Four UV-C lamps burn in a closed box inside a robot's air unit. Design the half that forms its rear and left walls and lets the lamps out to the rear. Datum: the box's middle and the shelf it stands on.

- Inside size 260 × 300 mm, the longer side front to rear.
- The other half forms front and right walls. The halves overlap at two corners, with M4 screws 18 mm from the inside corner, 70 and 220 mm up.
- M5 rods with 10 mm tubes stand on the left at x 148, y ±130, and press down on the shelf.
- 3 mm of sealant goes below; 6 mm foam hangs under a deck at 294 mm and wants a one-third squeeze.
- The lamp set, 170 × 140 mm in section, passes to the rear, 140 mm up. Its cover has M3 screws at (±117, ±60) and (0, ±100) from there.
- The inside should throw UV-C back. 60 a year.

Polished aluminium reflects UV-C well and does not age in it, so the box is its own mirror: 1.5 mm 5052, laser-cut, bent and polished.

The two walls come from one blank with a bend at the corner. A 32 mm flange turns in at the end of the rear wall and laps inside the other half. It has press-in nut holes, while the free edge of the left wall has plain 4.5 mm holes for the other half's flange. The overlap also closes the joint to light.

Two ears at the foot of the left wall lie under the tubes and clamp the box without extra screws. The walls start 3 mm up, for the sealant, and end at 290 mm, which squeezes the foam from 6 to 4 mm.

The rear opening is 196 × 160 mm, 13 and 10 mm clear of the lamp set on each side. Six 4.2 mm holes round it take press-in M3 standoffs for the cover.

The model, in build123d:

```python
"""Rear reflector, with the way in to the lamps.

It is drawn as right and front wall, and stands turned half round the box's vertical axis, which makes them the left and rear walls.
"""

from math import radians, tan
from build123d import *

def grid(x, y):
    """The four corners of a centred rectangle."""
    return [(x, y), (x, -y), (-x, y), (-x, -y)]


def column(y, x=0):
    return [(x, y), (x, -y)]


COVER_T = 2
SHELL_T = 1.5
RODS = grid(148, 130)
FILTER = (280, 340, 60)
FILTER_Z = 536
GASKET = 7
WEDGE_T = 5
FILTER_SEAT = FILTER_Z + WEDGE_T
LAMP_SHELF_Z = FILTER_SEAT + FILTER[2] + GASKET
FAN_DECK_Z = 904
CHAMBER, CHAMBER_Z = (260, 300), LAMP_SHELF_Z + COVER_T
LAP, LAP_HOLE, LAP_Z = 32, 18, (680, 830)
WALL_GAP = 3
TOP_SEAL = 4
HATCH_Z = 750
HATCH_WAY = (196, 160)
HATCH_HOLES = grid(117, 60) + column(100)
CLEAR = {3: 3.4, 4: 4.5, 5: 5.5, 6: 6.6, 8: 9, 10: 10.5, 12: 12.5}
CLINCH = {4: (5.4, 7.9, 2), 5: (6.4, 8.7, 2), 6: (8.7, 11, 4), 8: (10.5, 12.7, 5.5)}  # hole, body, height
STANDOFF_D = 4.2


def up(spots, z=0):
    return [Pos(x, y, z) for x, y in spots]


def on(frames, places):
    """Each place in each frame."""
    return [f * p for f in frames for p in places]


def twice(places):
    """The places, and the same turned half round the robot."""
    return on([Rot(0, 0, 0), Rot(0, 0, 180)], places)


def on_wall(turn, half, top, lean, u, z):
    """A place on a wall, z axis outward. Turn 0 is the front, 90 the left side; the wall lies half from the middle at the height top."""
    return Rot(0, 0, turn) * Pos(u, -half - (top - z) * tan(radians(lean)), z) * Rot(90 - lean, 0, 0)


def on_chamber(turn, u, z):
    return on_wall(turn, CHAMBER[0 if turn % 180 else 1] / 2 + SHELL_T, 0, 0, u, z)


def holes(d, places, depth=8):
    with Locations(*places):
        Hole(d / 2, depth)


def folded(plane, line, t):
    """Section of bent sheet, t thick, that lies to the left of the line; the inside radius is t."""
    near = [Vector(p) for p in line]
    ways = [(b - a).normalized() for a, b in zip(near, near[1:])]
    left = [Vector(-w.Y, w.X) for w in ways]
    far = [p + (a + b) * (t / (1 + a.dot(b))) for p, a, b in zip(near, [left[0], *left], [*left, left[-1]])]
    outside = [a.cross(b).Z > 0 for a, b in zip(ways, ways[1:])]
    with BuildSketch(plane) as section:
        with BuildLine():
            FilletPolyline(near, radius=[2 * t if o else t for o in outside])
            FilletPolyline(far, radius=[t if o else 2 * t for o in outside])
            Line(near[0], far[0])
            Line(near[-1], far[-1])
        make_face()
    return section.sketch


def rounded(w, l, r, z=0, middle=(0, 0)):
    with BuildSketch(Plane.XY.offset(z)) as outline:
        with Locations(middle):
            RectangleRounded(w, l, r)
    return outline.sketch


LAP_SEATS = twice([on_chamber(90, LAP_HOLE - CHAMBER[1] / 2, z) for z in LAP_Z])
CHAMBER_OWN = Pos(0, 0, -CHAMBER_Z)


def chamber_ears():
    """Two ears at the foot of the right wall, which lie under the spacer tubes."""
    x = -CHAMBER[0] / 2
    with BuildPart() as ears:
        for rod_x, rod_y in RODS[2:]:
            extrude(folded(Plane.XZ.offset(rod_y), [(rod_x - 12, 0), (x, 0), (x, 10)], SHELL_T), 14, both=True)
        holes(CLEAR[5], up(RODS[2:]))
    return ears.part


def chamber_half():
    """Right and front wall, with a flange that laps inside the other half. Two halves make the closed UV chamber."""
    x, y = CHAMBER[0] / 2 + SHELL_T, CHAMBER[1] / 2 + SHELL_T
    line = [(-x, y - 2 * SHELL_T - 0.5), (-x, -y), (x - SHELL_T, -y), (x - SHELL_T, LAP - y)]
    with BuildPart() as walls:
        extrude(folded(Plane.XY.offset(WALL_GAP), line, SHELL_T), FAN_DECK_Z - TOP_SEAL - CHAMBER_Z - WALL_GAP, dir=(0, 0, 1))
        add(chamber_ears())
        holes(CLINCH[4][0], on([CHAMBER_OWN], LAP_SEATS[:2]))
        holes(CLEAR[4], on([CHAMBER_OWN], LAP_SEATS[2:]))
    return walls.part


seat = CHAMBER_OWN * on_chamber(0, 0, HATCH_Z)
with BuildPart() as reflector:
    add(chamber_half())
    extrude(seat * rounded(*HATCH_WAY, 10), 5, both=True, mode=Mode.SUBTRACT)
    holes(STANDOFF_D, on([seat], up(HATCH_HOLES)))

result = reflector.part
```
